Two battery packs, 10 kg each, ride side by side on top of a cargo drone and are changed by hand. They need a tray.

Datum: centre of four M4 threads in the deck at (±100, ±55) mm, with 16 mm wide pads under each pair; +y faces the aircraft's middle.
- Each pack measures 213 x 235 mm, with 1 mm between them. Their outer faces lie at y = −124.5, their inner ones at 110.5. Recesses in their undersides, 4 mm deep, clear the heads of the tray's M4 screws.
- On the outer face each pack has two toes, 30 wide and 6 long, at x = ±50 and ±164. Their tops start 29 mm above the pack's underside and slope down by 15°.
- The inner face has a carrying strap, 5 mm proud and 40 to 60 mm up, and a conical seat for an M6 thumb screw at x = ±107, 25 mm up.
- Power plugs stand at y = 128.5.

When the parachute opens, the packs press down with 5 g. Rain must drain. 200 a year.

The tray must draw the packs down and let go without tools. It is one sheet, laser-cut as a cross, with four walls folded up. I use 5052-H32, 1.9 mm thick, because it bends to a 2 mm radius without cracking, which 6061-T6 would not.

The toes go into windows in the outer wall. Their slopes run under the windows' upper edge, 33 mm up, and pull the packs down on sponge strips. Thumb screws in the opposite wall push them home; 8.7 mm seats take clinch nuts for these.

Inside, the tray is 430 x 249 mm. That leaves 14 mm behind the packs: 6 for the toes to come out and 4 for the clinch nuts, which stand inside the wall. The packs lie on 1.9 mm of sheet and 2 mm of pressed sponge, so the strap starts 43.9 mm above the tray's underside, clear of the wall, which is 41 mm high. The wall ends at y = 126.4, short of the plugs.

Floor windows drain rain and save weight. Between them, 32 mm strips remain over the pads, where the 5 g load of about 1 kN goes into the deck.

CAD program (build123d, mm):

```python
"""Pack tray. The wall at +y faces the middle of the aircraft and takes the packs' thumb screws; the windows opposite take their toes. z = 0 is the tray's underside, on top of the pads."""

from itertools import product as grid
from typing import NamedTuple
from build123d import *

SIDES = (1, -1)
PITCH = {3: 0.5, 4: 0.7, 5: 0.8, 6: 1, 8: 1.25, 16: 1.5}
CLEAR = {3: 3.4, 4: 4.5, 5: 5.5, 6: 6.6, 8: 9}
CLINCH_HOLE = {4: 5.4, 6: 8.7}  # seats of self-clinching nuts
MID, GAP = 753, 66  # middle plane above the floor, and clear height between the decks
ROOF = MID + GAP / 2
DECK_T = 3.04
DECK_TOP = ROOF + DECK_T
WINDOW_R = 4
PACK_W = 213
PACK_L = 235
PACK_SEAM = 1
TRAY_T, TRAY_R, TRAY_H, TRAY_PLAY, TRAY_SCREWS = 1.9, 2, 41, 3, list(grid((-100, 100), (-55, 55)))
TRAY_WINDOW_Z = (12, 33)
CUSHION_FITTED = 2
TRAY_Z = DECK_TOP + DECK_T
PACK_Z = TRAY_Z + TRAY_T + CUSHION_FITTED
LATCH_Z = 25
LATCH_GAP = 14


class Drilled(NamedTuple):
    """A hole from `at` along a direction. Tapped holes are drawn at their thread's major diameter."""
    at: tuple
    along: tuple
    d: float
    depth: float
    kind: str = "plain"  # plain, blind, reamed (through), seated (reamed blind), tapped (blind) or threaded (through)
    sink: float = 0  # diameter of a 90 degree countersink


def core_depth(hole):
    """A blind thread's core is drilled three pitches deeper."""
    return hole.depth + 3 * PITCH[hole.d] if hole.kind == "tapped" else hole.depth


def drill(holes):
    """Cuts the holes from the part being built."""
    tools = []
    for hole in holes:
        mouth = Plane(hole.at, z_dir=hole.along)
        tools.append(Solid.make_cylinder(hole.d / 2, hole.depth, mouth))
        if hole.kind == "tapped":
            tools.append(Solid.make_cylinder((hole.d - PITCH[hole.d]) / 2, core_depth(hole), mouth))
        if hole.sink:
            tools.append(Solid.make_cone(hole.sink / 2, hole.d / 2, (hole.sink - hole.d) / 2, mouth))
    add(tools, mode=Mode.SUBTRACT)


def window(xs, ys, radius=WINDOW_R):
    """Cuts a rounded opening from the sketch being drawn."""
    with Locations((sum(xs) / 2, sum(ys) / 2)):
        RectangleRounded(abs(xs[1] - xs[0]), abs(ys[1] - ys[0]), radius, mode=Mode.SUBTRACT)


def pierce(points, d):
    """Cuts round holes from the sketch being drawn."""
    with Locations(*[tuple(p)[:2] for p in points]):
        Circle(d / 2, mode=Mode.SUBTRACT)


def flange(edge, width, thickness, radius, *legs):
    """Bends up or down from a sheet's edge. edge: on the sheet's middle plane, x outward; legs: corners of the middle line as (x, z)."""
    with BuildPart(mode=Mode.PRIVATE) as strip:
        with BuildLine(Plane.XZ) as middle:
            FilletPolyline((-1, 0), *legs, radius=radius + thickness / 2)
        with BuildSketch(Plane.YZ.offset(-1)):
            Rectangle(width, thickness)
        sweep(path=middle.wire())
    add(edge * strip.part)


TRAY_INSIDE = (2 * PACK_W + PACK_SEAM + TRAY_PLAY, PACK_L + LATCH_GAP)
TRAY_FLAT = tuple(size - 2 * TRAY_R for size in TRAY_INSIDE)
TRAY_END_WINDOWS = [(s * a, s * b) for s in SIDES for a, b in ((10, 88), (126, 200))]
TRAY_SIDE_WINDOWS = [(-104, -42), (-31, 31), (42, 104)]
TRAY_FLOOR_WINDOWS = [((s * 20, s * 84), (-92, 92)) for s in SIDES] + [((s * 116, s * 190), (-92, 92)) for s in SIDES]
TRAY_LATCHES = [s * (PACK_W + PACK_SEAM) / 2 for s in SIDES]

reach = TRAY_R + TRAY_T / 2
with BuildPart() as tray:
    with BuildSketch():
        Rectangle(*TRAY_FLAT)
        pierce(TRAY_SCREWS, CLEAR[4])
        for xs, ys in TRAY_FLOOR_WINDOWS:
            window(xs, ys, 10)
    extrude(amount=TRAY_T)
    for turn in range(4):
        edge = Rot(Z=90 * turn) * Pos(TRAY_FLAT[turn % 2] / 2, 0, TRAY_T / 2)
        flange(edge, TRAY_FLAT[1 - turn % 2], TRAY_T, TRAY_R, (reach, 0), (reach, TRAY_H - TRAY_T / 2))
    for plane, spans, both in ((Plane.XZ, TRAY_END_WINDOWS, False), (Plane.YZ, TRAY_SIDE_WINDOWS, True)):
        with BuildSketch(plane):
            for a, b in spans:
                with Locations(((a + b) / 2, sum(TRAY_WINDOW_Z) / 2)):
                    RectangleRounded(abs(b - a), TRAY_WINDOW_Z[1] - TRAY_WINDOW_Z[0], 2)
        extrude(amount=TRAY_INSIDE[0], both=both, mode=Mode.SUBTRACT)
    drill([Drilled((x, TRAY_FLAT[1] / 2, PACK_Z + LATCH_Z - TRAY_Z), (0, 1, 0), CLINCH_HOLE[6], 10) for x in TRAY_LATCHES])

result = tray.part
```
